The left front corner of a delivery robot needs an outer panel through which people read a display and type a code. Origin is the ground midway between the wheels, x to the rear. The body's surface is a superellipse of power 4.5 in plan: x from -388 to 360 and half width 233 at 350 mm height, -300 to 334 and 221 at 678 mm, straight between. The panel fills the corner ahead of x = -118 and more than 166 mm left of the midplane, with 1.6 mm seams. Measured from a point at x = -170, 510 mm high: a display lens of 68 × 46 mm is centred 39 above; twelve 7 mm keys, three across at 13 and four down at 15 mm pitch, are centred 42 below; a 12 mm code reader sits 46 forward and 37 below. Sun, rain, 150 a year.

For 150 panels a year, vacuum forming needs only one cheap tool, and ASA stands the sun. The wall is 3 mm. The surface helps: the side leans in by about 2° and the nose by 15°, so the formed sheet comes off freely.

Forming can't make sharp openings, so a router cuts them afterwards. All are cut level and square to the robot's midplane, in one direction and one clamping. At the openings the 3 mm wall leans 2 to 4° and turns in by up to 9° towards the nose, so this shifts an edge by 0.5 mm at most.

The gaps follow what comes through. The display's window is 69.6 × 47.6 mm, 0.8 mm larger all round than the lens. Each key has an 8.2 mm hole, so it moves without rubbing, and 4.8 mm of wall remains between neighbours in a row. The reader looks through 14 mm.

There are no screw holes; everything behind can be bonded to the plain inner face.

The part in CadQuery (millimetres):

```python
"""Left cheek."""

import math
import cadquery as cq

WALL = 3
FULLNESS = 4.5
SEAM_X, SEAM_Y, SEAM_GAP = -118, 166, 1.6
BAND_Z0 = 350
BAND_Z1 = 678
BAND = [(BAND_Z0, -388, 360, 233), (BAND_Z1, -300, 334, 221)]
PANEL_X, PANEL_Z = -170, 510  # middle of the display and keys on the left cheek
DISPLAY_V, DISPLAY_W, DISPLAY_H = 39, 68, 46
KEY_V, KEY_D = -42, 7
KEYS = [(13 * i, KEY_V + 15 * (j - 1.5)) for j in (3, 2, 1, 0) for i in (-1, 0, 1)]
READER_AT, READER_D = (-46, -37), 12
Y = cq.Vector(0, 1, 0)
Z = cq.Vector(0, 0, 1)


def plan_point(row, angle):
    """A point of a row's outline; angle 0 is the middle of the rear, 90 that of the right side."""
    z, front, rear, half = row
    c, s = math.cos(math.radians(angle)), math.sin(math.radians(angle))
    r = (abs(c) ** FULLNESS + abs(s) ** FULLNESS) ** (-1 / FULLNESS)
    return cq.Vector((front + rear) / 2 + (rear - front) / 2 * r * c, half * r * s, z)


def outline(points):
    """A smooth closed curve through points that begin in the middle of the rear: one spline a side."""
    count = len(points) // 2
    sides = [points[:count + 1], points[count:] + points[:1]]
    return cq.Wire.assembleEdges([
        cq.Edge.makeSpline(
            s,
            tangents=[Y * (s[1].y - s[0].y), Y * (s[-1].y - s[-2].y)],
            parameters=list(range(count + 1)),
            scale=False,
        )
        for s in sides
    ])


def skin(rows, wall):
    """The smooth body through two rows, or the room that lies one wall inside it."""
    low, high = [[plan_point(row, 9 * k) for k in range(40)] for row in rows]
    curves = []
    for points in (low, high):
        inner = []
        for k, p in enumerate(points):
            n = (points[(k + 1) % 40] - points[k - 1]).cross(high[k] - low[k]).normalized()
            inner.append(p - cq.Vector(n.x, n.y, 0) * (wall / (n.x ** 2 + n.y ** 2)))
        curves.append(outline(inner))
    return cq.Solid.makeLoft(curves)


def band_row(z):
    (z0, *low), (z1, *high) = BAND
    return (z, *(a + (b - a) * (z - z0) / (z1 - z0) for a, b in zip(low, high)))


def band(wall):
    return skin([band_row(BAND_Z0 - 40), band_row(BAND_Z1 + 40)], wall)


def band_frame(z, x, side=1):
    """The band's inner face at height z, on a side at x. Gives the point and the outward normal."""
    row = band_row(z)
    u = (2 * x - row[1] - row[2]) / (row[2] - row[1])
    v = side * (1 - abs(u) ** FULLNESS) ** (1 / FULLNESS)
    angle = math.degrees(math.atan2(v, u))
    point = plan_point(row, angle)
    along = plan_point(row, angle + 1) - plan_point(row, angle - 1)
    normal = along.cross(plan_point(band_row(z + 1), angle) - point).normalized()
    level = cq.Vector(normal.x, normal.y, 0)
    return point - level * (WALL / level.Length ** 2), normal


PANEL_POINT, PANEL_NORMAL = band_frame(PANEL_Z, PANEL_X, side=-1)
PANEL = cq.Plane(origin=PANEL_POINT, xDir=Z.cross(PANEL_NORMAL), normal=PANEL_NORMAL)


def on_cheek(u, v):
    """Where a place of the display panel lies in the cheek's wall, as x and z."""
    point = PANEL.toWorldCoords((u, v, WALL / 2))
    return point.x, point.z


FAR = 900
AHEAD = SEAM_X - SEAM_GAP / 2
OUTSIDE = SEAM_Y + SEAM_GAP / 2


def make_right_cheek():
    room = (
        cq.Workplane("XY")
        .box(AHEAD + FAR, FAR - OUTSIDE, BAND_Z1 - BAND_Z0, centered=False)
        .translate((-FAR, OUTSIDE, BAND_Z0))
    )
    return cq.Workplane(obj=band(0)).intersect(room).cut(cq.Workplane(obj=band(WALL)))


def display_window():
    return (
        cq.Workplane("XZ")
        .pushPoints([on_cheek(0, DISPLAY_V)])
        .rect(DISPLAY_W + 1.6, DISPLAY_H + 1.6)
        .extrude(FAR)
        .edges("|Y")
        .fillet(4)
    )


def holes(d, at):
    return cq.Workplane("XZ").pushPoints(at).circle(d / 2).extrude(FAR)


cheek = (
    make_right_cheek()
    .mirror("XZ")
    .cut(display_window())
    .cut(holes(KEY_D + 1.2, [on_cheek(*key) for key in KEYS]))
    .cut(holes(READER_D + 2, [on_cheek(*READER_AT)]))
)

result = cheek
```
